Two of these carry the leg frame of an ankle therapy machine above its base and set its height. 400 a year.

Datum: the foot pivot. Look from the machine's drive side, with the strut leaning to the right.
- It turns on a 15.95 mm sleeve, from 30° to 90° above the floor.
- An M10 clamp bolt, fixed to the base 26 mm to the right of the pivot at the same height, must hold any angle. Ribbed washers, 22 mm across, bite into both faces.
- The hinge is 280 mm from the pivot. The strut on the drive side is welded there to a disc with a 13.95 mm spigot; in the far one a 13.92 mm journal turns.
- In the far strut two 4 mm pins sit 11.5 mm from the hinge's centre, opposite each other, on a line turned 47° clockwise from the strut's own. In the other the same holes take plug welds to the disc.
- Design load: 97 N m in the strut's plane, at the foot.
- Indoors, wiped with disinfectant, touched by hands.

Bending in its own plane governs, so the strut is a flat bar on edge: S355 plate, 5 mm thick and 24 wide. At 97 N m the full bar bears 97,000 / (5 x 24² / 6) = 202 MPa. The slot's 30° end cuts 4.15 mm into it and leaves 19.85, which bears 97,000 / (5 x 19.85² / 6) = 295 MPa if the rim outside the slot carries nothing. That is still under the steel's 355, but only by a factor of 1.2. Laser cutting gives the outline and the slot in one step, and nickel plating withstands the wiping.

The foot widens into a sector with an arc slot of 26 mm radius, 10.3 mm wide for the M10 bolt. The slot covers exactly 30° to 90°, so its ends are the height stops. The sector is 22 mm wide, the same as the washers, which therefore bear on steel all round the slot.

The hinge end is a 34 mm eye, which leaves 10 mm beside its 14 mm bore. Pivot bores of 16 and 14 mm and the 4.05 mm pin holes are reamed, as they set the fit. One shape serves both sides. The outline and the slot have a 0.3 mm edge break on both faces, made before the strut is plated. The slot needs it too, as its laser-cut edges lie open beside the washer, where hands wipe over them.

CAD program (build123d, mm):

```python
"""Strut, laid along x from the foot pivot at the origin; z looks toward the drive side."""

import math
from build123d import *

EDGE_BREAK = 0.3  # on the outline and the slot, as the strut doesn't go in the tumbler
BAR_T = 5
LIFT_ANGLE = 50
LIFT_LIMITS = (30, 90)
STRUT_L, STRUT_W, STRUT_EYE = 280, 24, 34
SECTOR_R, SECTOR_W = 26, 22
LIFT_BOLT = 10
SLEEVE_D = 16
JOURNAL_D = 14
TILT_PIN_D = 4
TILT_PIN_R = 11.5
FRAME_SLOPE = 3
SLOT_PLAY = 0.3


def polar(radius, angle):
    return radius * math.cos(math.radians(angle)), radius * math.sin(math.radians(angle))


def drill(d, places, way, depth, point=False, mouth=0):
    """Holes from each place along way; point: ending in the drill's cone; mouth: a 90 degree countersink that wide."""
    top = [(mouth / 2, 0), (d / 2, (mouth - d) / 2)] if mouth else [(d / 2, 0)]
    tip = [(d / 2, depth), (0, depth + (0.182 * d if point else 0))]
    tool = Solid.revolve(Plane.XZ * Face(Wire.make_polygon([(0, 0), *top, *tip])), 360, Axis.Z)
    add([Plane(origin=p, z_dir=way) * tool for p in places], mode=Mode.SUBTRACT)


Z = Vector(0, 0, 1)
PIN_TURN, PIN_HOLE = FRAME_SLOPE - LIFT_ANGLE, TILT_PIN_D + 0.05
STRUT_PIN_HOLES = [(STRUT_L + x, y, 0) for x, y in (polar(TILT_PIN_R, PIN_TURN + a) for a in (0, 180))]  # in the strut on the drive side they take plug welds


def strut_blank():
    low, high = LIFT_LIMITS
    arc = Edge.make_three_point_arc(*(polar(SECTOR_R, -a) for a in (high, (low + high) / 2, low)))
    with BuildPart() as strut:
        with BuildSketch():
            with Locations((STRUT_L / 2, 0)):
                SlotCenterToCenter(STRUT_L, STRUT_W)
            with Locations((STRUT_L, 0)):
                Circle(STRUT_EYE / 2)
            Circle(STRUT_EYE / 2 - 1)
            SlotArc(arc, SECTOR_W)
            Polygon((-SECTOR_W / 2, 0), (-SECTOR_W / 2, -SECTOR_R), polar(SECTOR_R, -low), (SECTOR_R, 0), align=None)
            SlotArc(arc, LIFT_BOLT + SLOT_PLAY, mode=Mode.SUBTRACT)
        extrude(amount=BAR_T)
        drill(SLEEVE_D, [(0, 0, 0)], Z, BAR_T)
        drill(JOURNAL_D, [(STRUT_L, 0, 0)], Z, BAR_T)
        drill(PIN_HOLE, STRUT_PIN_HOLES, Z, BAR_T)
    return strut.part


with BuildPart() as strut:
    add(strut_blank())
    wires = [wire for face in strut.faces().filter_by(Plane.XY) for wire in face.wires()]
    chamfer([edge for wire in wires if len(wire.edges()) > 1 for edge in wire.edges()], EDGE_BREAK)  # a round hole has one edge, and stays as it is reamed

result = strut.part
```
